One sheet of the toothed core in an outer-rotor motor. The core is 4.9 mm high, and its sheets are all alike.

- Sleeve through the middle: 22.96 mm, with a flat 10.98 mm from the axis. The core is bonded to it, must sit at one angle only and must pass on 0.4 N m.
- Magnets turn outside: 28 poles, each 4 mm wide, inner faces at radius 21.85. The air gap should be about 0.35 mm.
- 24 coils, one to a tooth, between radii 14 and 20: 2.2 mm clear width inside, 3.5 mm outside, wound in place with 0.3 mm wire.
- An insulating coat of 0.15 mm covers the slot walls.
- Each tooth carries about 14 µWb, alternating at up to 400 Hz.
- Quantity: 1,500 cores a year.

Flux that alternates at 400 Hz needs thin, insulated sheets of electrical steel. M270-35A at 0.35 mm makes the core from 14 of them. A 0.2 mm grade would lose less, but needs about 24 sheets for the same height. At 21,000 a year a progressive die pays, and it stacks the sheets as it blanks them. They have no interlocks: the strip comes with a bonding varnish, which insulates sheet from sheet and is baked to hold the core together.

The coil sets the tooth: 2.2 mm less two coats leaves 1.9 mm, so the tooth is 1.8 mm wide. It then runs at 14 µWb / (1.8 × 4.9 mm²) = 1.6 T, which this steel carries.

The outside is 43 mm, for the 0.35 mm gap. Slot mouths of 1.4 mm still leave 1.1 mm for the wire after coating, and the tooth heads between them are 4.2 mm wide, enough to face a whole magnet. Slots start 13.6 mm from the axis, inside the coils' inner ends, with 0.3 mm corners.

The 23 mm bore has a flat at 11 mm, which clocks every sheet and takes the torque if the bond fails.

The model, in build123d:

```python
"""Stator lamination."""

import math
from build123d import *

SLOTS = 24
CORE_D, CORE_BORE, CORE_FLAT = 43, 23, 11  # air gap 0.35; the flat takes the torque
SHEET_T = 0.35
TOOTH_W, SLOT_MOUTH = 1.8, 1.4
SLOT_ROOT_R, SLOT_TIP_R, SLOT_CORNER = 13.6, 20.6, 0.3
TOOTH_ANGLE = 360 / SLOTS


def winding_slot(lap=0):
    """Corners of one winding slot that lies along x, out through its mouth; lap narrows it all round."""
    flank = math.radians(TOOTH_ANGLE / 2)
    beside = TOOTH_W / 2 + lap
    on_flank = lambda r: (r * math.cos(flank) + beside * math.sin(flank), r * math.sin(flank) - beside * math.cos(flank))
    tip, mouth = SLOT_TIP_R - lap, SLOT_MOUTH / 2 - lap
    side = [on_flank(SLOT_ROOT_R + lap), on_flank(tip - SLOT_CORNER), (tip, mouth), (CORE_D / 2 + 0.5, mouth)]
    return [(x, -y) for x, y in side] + side[::-1]


def toothed_disc(lap=0):
    """The stator's outline with its 24 teeth."""
    with BuildSketch() as slot:
        Polygon(*winding_slot(lap), align=None)
        fillet(slot.vertices().sort_by(Axis.X)[:4], SLOT_CORNER)
    with BuildSketch() as disc:
        Circle(CORE_D / 2)
        with PolarLocations(0, SLOTS, start_angle=TOOTH_ANGLE / 2):
            add(slot.sketch, mode=Mode.SUBTRACT)
    return disc.sketch


disc = toothed_disc()
with BuildSketch() as bore:
    Circle(CORE_BORE / 2)
    with Locations((0, CORE_FLAT)):
        Rectangle(CORE_BORE, 1, align=(Align.CENTER, Align.MIN), mode=Mode.SUBTRACT)
with BuildPart() as lamination:
    extrude(disc, SHEET_T)
    extrude(bore.sketch, SHEET_T, mode=Mode.SUBTRACT)

result = lamination.part
```
